On one side of a small robot's elbow, a flat cheek shows a dozen screw heads and recesses. A cover is needed to hide them and keep dirt and fingertips out; technicians take it off to reach the screws.

- Datum: elbow axis, with z = 0 on the cheek's outer face and z pointing into the cheek.
- The cheek is an oval 60 mm wide with end centres at (0, 0) and (18, 62). All its heads lie flush or below.
- Two locating holes, 4.2 mm across and 3.5 mm deep: a round one at (−22.8, −5.6), and one at (16.3, −17.0) lengthened 0.3 mm each way toward the first.
- M2 threaded inserts, 4 mm long, flush at both end centres.
- Load: knocks and a hand's grip only. It must have no sharp rim, as people hold the arm here.
- Dry room; 200 pieces a year.

Nothing but a hand loads this cover, so a thin solid plate in PETG is enough. It follows the cheek's oval, 60 mm wide and about 125 mm long, and is 2.5 mm thick. An M2 countersink takes about 1 mm of that and leaves nearly 1.5 mm under the head. An M2x6 screw then reaches 3.5 mm into the 4 mm insert.

It prints with the outer face on the bed. The rim is bevelled by 1.8 mm and blended into the side. A bevel prints on the bed without support, where a full round would start with an overhang, and it leaves no sharp edge for the hand.

Two pegs, 4 mm across and 3 mm long, grow from the inner face and stop short of the holes' floors. They place the cover, so the two small screws only hold it down. Both screws sit at the oval's end centres, where the inserts are.

The part in CadQuery (millimetres):

```python
"""Elbow cover. z = 0 is the arm's middle plane; the cheek's outer face, the brief's datum, lies at z = -34.5."""

import math
import cadquery as cq

ELBOW_OFFSET = 62
GAP = 1                                  # between shells that move
CLEAR = {2: 2.4, 2.5: 2.9, 3: 3.4, 4: 4.5, 5: 5.5}
SUNK_HEAD = 2.24                         # ISO 10642: head over thread diameter


def polar(radius, angle, about=(0, 0)):
    return about[0] + radius * math.cos(math.radians(angle)), about[1] + radius * math.sin(math.radians(angle))


DRUM_HALF = 28
CHEEK_R, CHEEK_T, COVER_T = 30, 8, 2.5
FORK = DRUM_HALF + GAP
KNEE = (18, ELBOW_OFFSET)
KNEE_LEAN = math.degrees(math.atan2(KNEE[1], KNEE[0]))
PEG_D, PEG_H = 4, 3


def soften(part, z, size):
    """Rounds the rim of the face at z: a bevel, which prints on the bed, blended into the side."""
    part = part.faces("<Z").edges().chamfer(size)
    rim = part.edges().filter(lambda e: abs(e.Center().z - z - size) < 1e-4)
    return rim.fillet(min(1.5 * size, 2 * (COVER_T - size)))


ELBOW_PEGS = [polar(23.5, KNEE_LEAN + 180 + a) for a in (-60, 60)]
outer = -FORK - CHEEK_T

part = (
    cq.Workplane("XY", origin=(0, 0, outer))
    .center(KNEE[0] / 2, KNEE[1] / 2)
    .slot2D(math.hypot(*KNEE) + 2 * CHEEK_R, 2 * CHEEK_R, KNEE_LEAN)
    .extrude(COVER_T)
)
part = soften(part, outer, COVER_T - 0.7)

pegs = (
    cq.Workplane("XY", origin=(0, 0, outer + COVER_T))
    .pushPoints(ELBOW_PEGS)
    .circle(PEG_D / 2)
    .extrude(PEG_H)
    .faces(">Z")
    .edges()
    .chamfer(0.4)
)
part = part.union(pegs)

# seen from below, y runs the other way
below = cq.Workplane(cq.Plane(origin=(0, 0, outer), xDir=(1, 0, 0), normal=(0, 0, -1)))
result = (
    part.copyWorkplane(below)
    .pushPoints([(0, 0), (KNEE[0], -KNEE[1])])
    .cskHole(CLEAR[2], SUNK_HEAD * 2, 90)
)
```
